- Tilts a robot's tool between the two cheeks of a fork.
- Datum: where hinge axis y meets tool axis x.
- Driven side: a reducer carrier, 146 mm across, seats at y = −48 with M10 screws on 116, twelve at 24° steps from 48°. The reducer's fixed body, 184 mm, surrounds it outward.
- Other side: a 110 mm bearing from y = 63 to 76, with a 12 mm seal outside it.
- Front: the tool reducer seats at x = 168; body 158, 58 deep, twelve M8 on 174.
- Inside: two 60 mm mitre gears, one on each axis, in fluid grease.
- Cheeks stand at y = ±93 within 114 mm of the hinge and ±99 beyond. Behind, the fork leaves radius 122.
- Zero gauges: the hinge's, in the +y cheek, drops its pin into a cone at x = 72 on the housing's side face. The tool axis' gauge has a holder that seats at x = 152, y = 103 on two M6, 16 apart along x. Over the whole tilt of ±125° this holder passes outside the cheek's edge.
- Loads: 2,060 N at x = 230; peaks of 3.0 kN m about y and 2.0 about x.
- Heat, spray. 300 a year.

Two bored drums meet at right angles: one on the hinge axis, one on the tool axis. I cast them as one piece in aluminium A356 with two sand cores and mill it from four sides.

The hinge drum has a radius of 108 mm, so it clears the fork behind by 14. Its sides are faced at y = ±89, 4 mm off the cheeks. The nose grows to a radius of 96, which puts 17 mm of wall round the 158 mm bore and the M8 threads in its middle. It still clears the outer cheeks by 3.

On the driven side a 188 mm pocket passes the reducer's fixed body, and a 4 mm recess centres the carrier. Twelve M10 at 35 kN hold 12 × 35 × 0.058 × 0.15 = 3.65 kN m, over the 3.0 peak. Their threads go two diameters or more into the aluminium. The seal's bore continues the bearing's, so both are cut in one pass. A tapped M18 port lets the grease in.

CAD program (FreeCAD, mm):

```python
"""Swing housing."""

import math
import FreeCAD as App
import Part
from FreeCAD import Vector

WAYS = {"+X": (1, 0, 0), "-X": (-1, 0, 0), "+Y": (0, 1, 0), "-Y": (0, -1, 0), "+Z": (0, 0, 1), "-Z": (0, 0, -1)}
PITCH = {3: 0.5, 4: 0.7, 5: 0.8, 6: 1, 8: 1.25, 10: 1.5, 12: 1.75, 14: 1.5, 16: 2, 18: 1.5, 20: 2.5, 24: 3}  # M14 and M18 are fine port threads
POINT = 0.18


def facing(way, x=0, y=0, z=0):
    """The placement at a point whose z looks along one of the axes."""
    x_dir = Vector(*WAYS["+Y" if "X" in way else "+X"])
    z_dir = Vector(*WAYS[way])
    return App.Placement(Vector(x, y, z), App.Rotation(x_dir, z_dir.cross(x_dir), z_dir, "ZXY"))


def shifted(plane, u=0, v=0, w=0):
    """A placement moved along its own axes."""
    return plane * App.Placement(Vector(u, v, w), App.Rotation())


def polar(r, angle):
    return r * math.cos(math.radians(angle)), r * math.sin(math.radians(angle))


def ring(circle, count, start=0.0):
    return [polar(circle / 2, start + 360 * k / count) for k in range(count)]


def pair(distance):
    return [(-distance / 2, 0), (distance / 2, 0)]


CENTRE = [(0, 0)]


def bolt_ring(bolts):
    return ring(bolts[0], bolts[1], 180 / bolts[1])


def oblong(w, h, x=0, y=0, z=0):
    """A rectangular wire about a point, parallel to XY."""
    corners = [(-w / 2, -h / 2), (w / 2, -h / 2), (w / 2, h / 2), (-w / 2, h / 2), (-w / 2, -h / 2)]
    return Part.makePolygon([Vector(x + u, y + v, z) for u, v in corners])


def spun(plane, points):
    """A profile of (radius, height) revolved about a plane's normal."""
    face = Part.Face(Part.makePolygon([Vector(r, 0, h) for r, h in points + points[:1]]))
    solid = face.revolve(Vector(0, 0, 0), Vector(0, 0, 1), 360)
    turn = App.Placement(Vector(0, 0, 0), App.Rotation(Vector(0, 0, 1), 7))
    return solid.transformed((plane * turn).toMatrix())


def seat(plane, d, height, fit=False, lead=0.8):
    """A round machined face on a plane, cleared to a height. A fit has a lead-in at that height."""
    wall = [(d / 2, height - lead), (d / 2 + lead + 0.2, height + 0.2)] if fit else [(d / 2, height)]
    return spun(plane, [(0, 0), (d / 2, 0), *wall, (0, wall[-1][1])])


def holes(plane, points, d, depth, kind="drill", point=POINT):
    """A pattern of holes under a plane: drilled or tapped."""
    drill, deep, sized = d, depth, []
    if kind == "tap":
        drill, deep = round(d - PITCH[d] + 0.01, 1), depth + 3 * PITCH[d]
        sized = [(d / 2, -depth), (drill / 2, -depth)]
    profile = [(0, 1), (d / 2, 1), *sized, (drill / 2, -deep), (0, -deep - point * drill)]
    return [spun(shifted(plane, u, v), profile) for u, v in points]


def port(plane, thread, depth, clear=14):
    """A spot-faced tapped port."""
    return [seat(plane, thread + 12, clear), *holes(plane, CENTRE, thread, depth, "tap")]


def notch(plane, d=8, point=POINT):
    """The cone that a gauge cartridge's pin drops into at its axis' zero."""
    return holes(plane, CENTRE, d, 0.3, point=point)


# Reducers, from the seat of the flange at z = 0, the output toward +z. Bolt patterns are (circle, count, thread).
A5_RV = {"body": 184, "thick": -14, "out": 60, "carrier": 146, "out_bolts": (116, 12, 10)}
A6_RV = {"body": 158, "case_bolts": (174, 12, 8)}
PLUG_THREAD = 18
GAUGE_HOLDER_SCREWS = pair(16)
CHEEK_OUT = 122
A5_SEAT, A6_SEAT = facing("+Y", y=-CHEEK_OUT - A5_RV["thick"]), facing("+X", 168)
A5_OUT_SCREWS = [polar(A5_RV["out_bolts"][0] / 2, 48 + 24 * k) for k in range(A5_RV["out_bolts"][1])]  # they leave room for the A6 bevel gear
SWING_R, SWING_HALF, SWING_NOSE_R = 108, 89, 96
HINGE_BEARING_Y = 63
ISO_RIM = 200

SIDEWAYS = facing("-Y")
A5_GAUGE = facing("+Y", 72, CHEEK_OUT - 3)  # the seat of the hinge's gauge, in the fork's cheek
SWING_DRIVEN = facing("-Y", y=A5_SEAT.Base.y + A5_RV["out"])
SWING_PLUG = facing("+Z", 0, 20, SWING_R - 5)
A5_NOTCH = facing("+Y", A5_GAUGE.Base.x, SWING_HALF)
A6_GAUGE_PAD = facing("+Y", 152, ISO_RIM / 2 + 3)
SWING_CUTS = [
    seat(facing("-Y", y=-SWING_HALF), 2 * SWING_R + 24, 10),
    seat(shifted(SWING_DRIVEN, w=4), A5_RV["body"] + 4, 40),
    seat(SWING_DRIVEN, A5_RV["carrier"], 4, True),
    seat(A6_GAUGE_PAD, 60, 8),
    seat(facing("+Y", y=SWING_HALF), 2 * SWING_R + 24, 10),
    seat(facing("+Y", y=HINGE_BEARING_Y), 110, SWING_HALF - HINGE_BEARING_Y, True),
    seat(facing("+Y", y=54), 102, 10),
    seat(A6_SEAT, 230, 10),
    seat(shifted(A6_SEAT, w=-62), A6_RV["body"], 62, True),
    *holes(SWING_DRIVEN, A5_OUT_SCREWS, 10, 25, "tap"),
    *notch(A5_NOTCH),
    *holes(A6_GAUGE_PAD, GAUGE_HOLDER_SCREWS, 6, 15, "tap"),
    *holes(A6_SEAT, bolt_ring(A6_RV["case_bolts"]), 8, 20, "tap"),
    *port(SWING_PLUG, PLUG_THREAD, 20),
]


def swing_body():
    side, nose = SWING_HALF + 5, A6_SEAT.Base.x + 5
    drum = spun(SIDEWAYS, [(0, -side), (SWING_R - 10, -side), (SWING_R, 10 - side), (SWING_R, side - 17), (SWING_R - 17, side), (0, side)])
    draft = Part.makeLoft([oblong(2 * nose, 2 * (side - inset), z=z) for z, inset in ((-110, 3), (0, 0.5), (110, 3))], True, True)  # draft on both faces
    snout = spun(facing("+X"), [(0, 0), (SWING_HALF - 3, 0), (SWING_NOSE_R - 2, SWING_R + 6), (SWING_NOSE_R, nose - 2), (0, nose + 4)])
    x, y = A6_GAUGE_PAD.Base.x + 1, A6_GAUGE_PAD.Base.y - 8
    pad = Part.makeLoft([oblong(32 + grow, 22 + grow, x, y, z) for z, grow in ((-12, 0), (0, 1), (12, 0))], True, True)
    body = drum.common(draft).fuse(snout).removeSplitter()
    return body.fuse(pad).removeSplitter()


def swing_room():
    hinge = spun(facing("+Y"), [(0, -12), (80, -12), (90, -2), (90, 48), (80, 58), (46, 58), (46, 140), (0, 146)])
    wrist = spun(facing("+X"), [(0, 0), (35, 0), (35, 109), (73, 109), (75, 111), (75, 220), (0, 226)])
    return hinge.fuse(wrist).removeSplitter()


def swing_pocket():
    return spun(SWING_DRIVEN, [(0, 8), (86, 8), (90, 12), (90, 100), (0, 108)])


housing = swing_body()
for tool in [swing_room(), swing_pocket(), *SWING_CUTS]:
    housing = housing.cut(tool)

result = housing.removeSplitter()
Part.show(result)
```
